- Inner side wall of a six-roller conveyor lane; it also carries the lane's chain drive.
- Datum: middle of the lane on the rollers' axis; y along the rail, z up.
- Rollers: fixed 12 mm spindles with M8 threaded ends, at y = ±76.2, ±228.6 and ±381.
- Ends: welded between side sheets 855 mm apart.
- Gear motor: 80 mm square, axis y = 76.2, z = -182. It sits on a sliding plate behind the rail, needs 12 mm of vertical travel, and must come out backward with its 55 mm sprocket on.
- Idlers: M10 bolts at y = 21.2 and 131.2, z = -81.
- Chain guide: M4 at y = 0 and ±305, z = 35.75. Guard posts: M5 at y = ±305, z = -10, and at y = -7.8 and 160.2, z = -135.
- Room: z = 43.5 down to -270.
- Load: 490 N from a bin. 40 a year.

Everything that sets the chain's path is on this wall, so all its holes are cut in one laser program from one flat 2.5 mm S235 sheet. There are no folds to shift them.

The strip along the rollers is 108 mm high. A bin's 490 N in the middle gives 490 x 855 / 4 = 105 Nm, or 22 MPa at a spindle hole. Those holes are 8.4 mm, close on the M8 screws, to keep the roller pitch; the spindle's 12 mm end seats on the sheet round them.

Only the motor needs depth, so a 200 mm wide apron reaches down to z = -240 there and the rest stays shallow. Its window is 84 x 96 mm: the sprocket passes through, and the extra height allows the 12 mm of travel. Clinch nuts 58 mm each side of the motor's axis take the sliding plate's bolts, so they are turned from behind without a second spanner.

The model, in OpenSCAD:

```openscad
// Lane rail. Inner rail of a lane: it ties the side sheets and carries spindles, idlers and motor.
//
// Here z counts from the floor, so the brief's datum, the rollers' axis, lies at z = 710; x counts from the vehicle's middle, and the rollers are on the +x side.

$fn = 96;

DECK_Y = 430;
DECK_T = 2.5;
CHAIN_PITCH = 9.525;
CHAIN_H = 8.26;
TEETH = 17;
PITCH_R = CHAIN_PITCH / 2 / sin(180 / TEETH);
ROLLERS = 6;
ROLLER_PITCH = 16 * CHAIN_PITCH;
ROLLER_Z = 710;
ROLLER_YS = [for (k = [0 : ROLLERS - 1]) (k - (ROLLERS - 1) / 2) * ROLLER_PITCH];
LANE_X = 88;
SPINDLE_HOLE = 8.4;
IDLER_HOLE = 10.5;
LANE_MOTOR_Y = ROLLER_PITCH / 2;
LANE_MOTOR_Z = 527.8;  // the chain has 204 pitches
LANE_MOTOR_TAKE_UP = 12;
MOTOR_PLATE_BOLTS = [-58, 58];
MOTOR_WINDOW = 84;
MOTOR_WINDOW_R = 8;
IDLER_YS = [LANE_MOTOR_Y - 55, LANE_MOTOR_Y + 55];
IDLER_Z = 629;
LANE_RAIL_LOW = 470;
LANE_RAIL_SIDE = 645;
LANE_RAIL_TOP = 753;
APRON_W = 200;
GUIDE = [20, 810, 10];
GUIDE_SCREWS = [-305, 0, 305];
GUIDE_Z = ROLLER_Z + PITCH_R + CHAIN_H / 2 + 0.7 + GUIDE[2] / 2;
STANDOFF_YS = [-305, 305];
STANDOFF_Z = 700;
HOUSING = [APRON_W - 4, 170];
HOUSING_POSTS = [[-84, 100], [84, 100]];
HOUSING_Z = LANE_RAIL_SIDE - HOUSING[1];

CLINCH_M6 = 8.75;  // hole of a clinch nut
CLEAR_M4 = 4.5;
CLEAR_M5 = 5.5;

y = DECK_Y - DECK_T;
back = LANE_X - DECK_T;

module holes(d, points) {
    for (p = points)
        translate(p) circle(d = d);
}

module rounded_rectangle(size, r) {
    offset(r = r)
        square([size[0] - 2 * r, size[1] - 2 * r], center = true);
}

module outline() {
    polygon([
        [y, LANE_RAIL_SIDE],
        [y, LANE_RAIL_TOP],
        [-y, LANE_RAIL_TOP],
        [-y, LANE_RAIL_SIDE],
        [LANE_MOTOR_Y - APRON_W / 2, LANE_RAIL_SIDE],
        [LANE_MOTOR_Y - APRON_W / 2, LANE_RAIL_LOW],
        [LANE_MOTOR_Y + APRON_W / 2, LANE_RAIL_LOW],
        [LANE_MOTOR_Y + APRON_W / 2, LANE_RAIL_SIDE]
    ]);
}

module rail() {
    translate([back, 0, 0])
        rotate([90, 0, 90])
            linear_extrude(height = DECK_T)
                difference() {
                    outline();
                    holes(SPINDLE_HOLE, [for (v = ROLLER_YS) [v, ROLLER_Z]]);
                    holes(IDLER_HOLE, [for (v = IDLER_YS) [v, IDLER_Z]]);
                    holes(CLEAR_M4, [for (v = GUIDE_SCREWS) [v, GUIDE_Z]]);
                    holes(CLEAR_M5, [for (v = STANDOFF_YS) [v, STANDOFF_Z]]);
                    holes(CLEAR_M5, [for (p = HOUSING_POSTS) [LANE_MOTOR_Y + p[0], HOUSING_Z + p[1]]]);
                    translate([LANE_MOTOR_Y, LANE_MOTOR_Z]) {
                        // the motor comes out backward with its sprocket on
                        rounded_rectangle([MOTOR_WINDOW, MOTOR_WINDOW + LANE_MOTOR_TAKE_UP], MOTOR_WINDOW_R);
                        holes(CLINCH_M6, [for (u = MOTOR_PLATE_BOLTS) [u, 0]]);
                    }
                }
}

rail();
```
